Design the pulley that turns a robot's tool shaft. It is bolted to the upper end of a spline nut; call that end face z = 0, up positive.

The nut's hub is Ø52, with six M5 threads 12 mm deep on a 44 mm circle. The Ø25 shaft slides through. Fixed screw heads around the hub reach up to z -3, between 33 and 42 mm radius. Above, a separate Ø85 disc turns with its underside at z 25; its screw heads hang down to z 23.3 within Ø74.

A 25 mm wide AT5 belt of 610 mm runs between z -1 and 24 from a 20-tooth pinion with a flange at each end, 202.5 mm away, at 3:1. Torque at the shaft reverses constantly and peaks at 28 N m. Play must be next to nothing. 1,000 a year.

Three to one from 20 teeth means 60 teeth, Ø94.3 over the tips. Peak belt pull is 28 / 0.0477 = 590 N. The tooth gaps are the zero-backlash kind, 2.5 mm wide at the floor, since the load reverses.

The toothed face is 27 mm wide, from z -2 to 25, and clears the fixed heads by 1 mm. A Ø60 collar reaches 1 mm lower inside their ring, so that a 3 mm deep register can centre the pulley on the nut's hub. From above, a Ø78 recess 17 mm deep leaves an 8 mm floor for the six M5 screws and room for the disc's screw heads. A Ø88 step, 1.5 mm deep, keeps the disc itself clear. The 27 mm bore leaves 1 mm around the shaft.

It is turned and hobbed from 6061, then hard anodised against belt wear. The register is masked: it has only 0.02 mm of play on the hub, and a coat 0.03 mm thick would narrow it by 0.03 mm.

The part in CadQuery (millimetres):

```python
"""Spline pulley. Here z = 0 is the lower edge of the toothed face, 2 mm below the nut's end face."""

import math
import cadquery as cq

CLEAR = {3: 3.4, 4: 4.5, 5: 5.5, 6: 6.6, 8: 9, 10: 11, 12: 14}
LEAD_IN, FIT = 0.5, 0.04


def circle_of(count, diameter, first=0):
    """Places evenly spaced on a bolt circle."""
    turns = [math.radians(first + 360 * k / count) for k in range(count)]
    return [(diameter / 2 * math.cos(a), diameter / 2 * math.sin(a)) for a in turns]


def lean(height, degrees):
    return height * math.tan(math.radians(degrees))


NUT_FLANGE_T = 7
NUT_HUB_D = 52
SPLINE_NUT_PROUD = 8
SPLINE_NUT_HOLES = circle_of(6, 44)
BELT_PITCH = 5
PITCH_LINE = 0.61
GAP_DEPTH, GAP_FLANK, GAP_ROOT_R, GAP_TIP_R = 1.1, 25, 0.4, 0.6
ZERO_GAP_FLOOR = 2.5  # the zero-backlash gap, which the belt's tooth fills
SPLINE_TEETH = 60
WIDE_FACE = 27
REGISTER, REGISTER_COLLAR_D = 3, 60  # the nut's hub centres the pulley


def tip_radius(teeth):
    return teeth * BELT_PITCH / math.tau - PITCH_LINE


SPLINE_SEAT = 8
LONG_Z = 21
SPLINE_FACE = SPLINE_SEAT + NUT_FLANGE_T + SPLINE_NUT_PROUD
PULLEY_BORE = 27
SPLINE_RECESS = (78, 17)
GUIDE_ROOM = (88, 1.5)
AXIS = [(0, 0)]


def boss(d, z0, z1, at=AXIS):
    return cq.Workplane("XY", origin=(0, 0, z0)).pushPoints(at).circle(d / 2).extrude(z1 - z0)


def toothed(teeth, width):
    """The body of an AT5 pulley: open trapezoid gaps with rounded roots and tips."""
    tip = tip_radius(teeth)
    half = ZERO_GAP_FLOOR / 2
    floor, mouth = tip - GAP_DEPTH, half + lean(2 * GAP_DEPTH, GAP_FLANK)
    gap = (
        cq.Workplane("XY")
        .polyline([(floor, -half), (floor + 2 * GAP_DEPTH, -mouth), (floor + 2 * GAP_DEPTH, mouth), (floor, half)])
        .close()
        .extrude(width)
        .edges("|Z and <X")
        .fillet(GAP_ROOT_R)
        .val()
    )
    return (
        cq.Workplane("XY")
        .circle(tip)
        .extrude(width)
        .cut(cq.Workplane("XY").polarArray(0, 0, 360, teeth).eachpoint(lambda place: gap.moved(place)))
        .edges("|Z")
        .filter(lambda e: math.hypot(e.Center().x, e.Center().y) > tip - 0.01)
        .fillet(GAP_TIP_R)
    )


SPLINE_COLLAR = LONG_Z + REGISTER - SPLINE_FACE

pulley = (
    toothed(SPLINE_TEETH, WIDE_FACE)
    .union(boss(REGISTER_COLLAR_D, -SPLINE_COLLAR, 0))
    .cut(boss(NUT_HUB_D + FIT / 2, -SPLINE_COLLAR, REGISTER - SPLINE_COLLAR))
    .faces("<Z")
    .edges(cq.selectors.RadiusNthSelector(0))
    .chamfer(LEAD_IN)
    .cut(boss(PULLEY_BORE, 0, WIDE_FACE))
)
for d, depth in (SPLINE_RECESS, GUIDE_ROOM):
    pulley = pulley.cut(boss(d, WIDE_FACE - depth, WIDE_FACE))
pulley = pulley.cut(boss(CLEAR[5], 0, WIDE_FACE, SPLINE_NUT_HOLES))

result = pulley
```
